A fold-up phone holder on a toy's remote must stay shut, or open at 120°, without a catch to release. Two sprung pawls do this, and we need 400,000 a year.

Each slides up and down in a pocket 6.6 x 9 mm. The pocket's mouth lies 5.3 mm below the holder's hinge axis and its floor 13 mm below. The axis runs over the pocket's middle, along its longer side. In the pocket stands a coil spring, 4.2 mm across and 7 mm long when it presses with 22 N; it reaches 27 N at the deepest point. An ABS cam on the holder has a corner 4.7 mm from the axis, which rests 18° past straight down when shut. A pawl has to resist about 0.05 N·m there, and slide thousands of times without grease.

Acetal slides on ABS with little wear and no grease, which decides the material; the shape is a small injection-moulded cap over the spring. It measures 6.4 x 8.8 mm, so it has 0.1 mm of play a side, and it is 5.8 mm tall. About 4.7 mm of that stays in the pocket and keeps it upright.

The top is a low roof that falls 10° to each side of a ridge 4.2 mm below the hinge axis. At rest the cam's corner lies 1.45 mm past the ridge. The spring then resists with 22 x 1.45 + 22 x tan 10° x 4.5 = 49 N·mm, and friction adds to that. To pass, the corner pushes the pawl down by 0.5 mm, and 3 mm is free beneath it.

The spring sits in a 4.6 mm bore, 4 mm deep, which leaves 1.8 mm of plastic under the ridge. The bore opens downward, so the mould is a plain two-part one.

The part in CadQuery (millimetres):

```python
"""Rest pawl. A cap over its spring, with a low roof; z = 0 is the ridge."""

import math
import cadquery as cq

DRAFT = 1
PIVOT_Z = 34
CAM_R = 4.7
CAM_CORNER = -72
PAWL = (6.4, 8.8, 5.8)
PAWL_ROOF = 10
PAWL_FLOOR = 21
PAWL_SPRING_D = 4.2
PAWL_SPRING_L = 7


def tan(degrees):
    return math.tan(math.radians(degrees))


def polar(radius, degrees):
    return cq.Vector(radius * math.cos(math.radians(degrees)), radius * math.sin(math.radians(degrees)))


CAM_TIP = polar(CAM_R, CAM_CORNER)  # the corner of a knuckle that lies on the pawl when the rest is shut
PAWL_RIDGE = PIVOT_Z + CAM_TIP.y + CAM_TIP.x * tan(PAWL_ROOF)

width, length, height = PAWL
eaves = -width * tan(PAWL_ROOF)

roof = (
    cq.Workplane("XZ")
    .polyline([(0, 0), (width, eaves), (width, -2 * height), (-width, -2 * height), (-width, eaves)])
    .close()
    .extrude(length, both=True)
)

spring_hole = (
    cq.Workplane("XY", origin=(0, 0, -height))
    .circle((PAWL_SPRING_D + 0.4) / 2)
    .extrude(PAWL_FLOOR + PAWL_SPRING_L - PAWL_RIDGE + height, taper=DRAFT)
)

pawl = (
    cq.Workplane("XY", origin=(0, 0, -height))
    .placeSketch(cq.Sketch().rect(width, length).vertices().fillet(0.6).reset())
    .extrude(height, taper=0.5)
    .intersect(roof)
    .cut(spring_hole)
)

result = pawl
```
